- This spacer sits behind the fixed jaw of a panel gripper and sets how far the jaw stands off its back plate.
- The stand-off is 6 mm, of which a separate 1 mm leaf takes one.
- Datum: the upper jaw screw. Going down from it, an M8 screw, a 6 mm dowel, an M8 screw and a 6 mm dowel stand 15 mm apart on one line.
- The jaw's seat is 15 mm wide and runs from 10 mm above the datum to 55.5 mm below it.
- It must go in and out from the side with the screws slackened and the dowels in place.
- Each screw clamps with about 22 kN. The grip adds up to 3 kN.
- Dry, with weld spatter about. 300 needed yearly.

Sideways fitting rules out round holes, so the piece is a comb: four slots open to one edge, each ending on the line of screws and dowels. All four are 8.6 mm wide, which passes the M8 screws. The dowels locate the jaw, not the packer, so their slots need no closer fit.

The outline follows the jaw's seat, 15 × 65.5 mm. That leaves a 3.2 mm spine behind the slots and 6.4 mm teeth between them. About 608 mm² of face remains, so two screws at 22 kN press it with 72 MPa. Mild steel S235 takes that.

It is a flat shape in 5 mm plate, so it is laser-cut, then tumbled to take off burrs that would hold the jaw off its seat, and blackened.

The part in build123d (millimetres):

```python
"""Fixed packer."""

from build123d import *

JAW_T = 15
JAW_TOP = 10
JAW_BOTTOM = -136
FIXED_Z, FIXED_STEP, FIXED_PACKER = -80.5, 15, 5
FIXED_DROP = FIXED_Z - JAW_BOTTOM


def comb(length, step, slot):
    """A slotted shim, which slides in from the side over two screws and two dowels."""
    with BuildSketch() as sketch:
        with Locations((0, JAW_TOP - length / 2)):
            RectangleRounded(JAW_T, length, 0.5)
        with Locations(*[(-JAW_T / 2, -k * step) for k in range(4)]):
            SlotCenterToCenter(JAW_T, slot, mode=Mode.SUBTRACT)
    return sketch.sketch


FIXED_COMB = (JAW_TOP + FIXED_DROP, FIXED_STEP, 8.6)
sketch = comb(*FIXED_COMB)
thickness = FIXED_PACKER

with BuildPart() as piece:
    extrude(sketch, thickness)

result = piece.part
```
